The little finger's tip sits in this piece, which carries the pull of an exercise glove to the finger. Its mouth meets a band 23 mm wide and 20 mm deep outside, with 2 mm walls. On the palm side a window in the band, 10 mm long, opens at this mouth, so that the two are sewn together only along about 7 mm at each side. A flat cover 2 mm thick and 19 mm wide closes its back. With the finger straight, the fingertip lies about 20 mm inside the mouth. When the finger curls through 180° its back grows about 27 mm longer, of which the actuator's mounting gives 8 mm. The finger is up to 19 mm across and holds 60 g. Sweat and daily wiping are normal, and 30,000 are needed a year.

A fingertip needs a seamless, soft cup, since a seam across the pad would rub at every stroke. Neoprene with a knitted face is stretched hot over a finger-shaped form and cooled on it, which gives the round end in one piece; stretched cold, it would spring back. Stretching thins the sheet, so it must start thicker than the 2 mm wall, and a first moulding must show by how much.

The mouth continues the band: 23 mm wide and 20 mm deep outside, 19 mm wide inside. With the 2 mm cover in place, 16 mm of depth is left, and the girth inside is about 62 mm. A 19 mm finger measures 60 mm round.

The piece is 34.4 mm long, so its inside ends about 32 mm from the mouth. That is 12 mm beyond the straight fingertip. A full curl uses this up, and the mounting gives 8 mm more. The last 7 mm must come from stretch in the cloth, which needs a trial on a hand.

Over the last 30 mm the depth falls toward the nail, as a fingertip's does. The back is left open for the cover.

The model, in CadQuery:

```python
"""Little pocket."""

import math
import cadquery as cq

PITCH = 15.5
BACK_T = 2
POCKET_T = 2
FINGER_W = 23
FINGER_DEEP = 20
LITTLE_OVER = 19
PAD_L = 30
PAD_FLAT = 3


def sin(a):
    return math.sin(math.radians(a))


def cos(a):
    return math.cos(math.radians(a))


HALF = FINGER_W / 2
SHORT_TIP_L = PITCH + LITTLE_OVER


def fingertip(length, deep, pad, inset, past=0):
    """The form of a fingertip, pad up: round in plan, and thinning toward the nail. past carries it on beyond its open end and its rim."""
    radius, centre = HALF - inset, length - HALF
    rows = [(x, radius) for x in (-past + (centre + past) * k / 6 for k in range(6))]
    rows += [(centre + radius * sin(a), radius * cos(a)) for a in (0, 14, 28, 42, 56, 70, 83)]
    sections = []
    for x, half in rows:
        fall = max(0, x - length + pad + inset / 2) / pad
        side = BACK_T + (deep - HALF - BACK_T) * (1 - fall ** 2)
        section = (
            cq.Workplane("YZ", origin=(x, 0, 0))
            .moveTo(-half, side)
            .lineTo(-half, -past)
            .lineTo(half, -past)
            .lineTo(half, side)
            .threePointArc((0, side + half * (1 - PAD_FLAT * fall ** 2 / radius)), (-half, side))
            .close()
        )
        sections.append(section.val())
    return cq.Workplane(obj=cq.Solid.makeLoft(sections))


def pocket(*size):
    outside, room = fingertip(*size, 0), fingertip(*size, POCKET_T, 1)
    return outside.cut(room)


LITTLE_POCKET = (SHORT_TIP_L, FINGER_DEEP, PAD_L)

result = pocket(*LITTLE_POCKET)
```
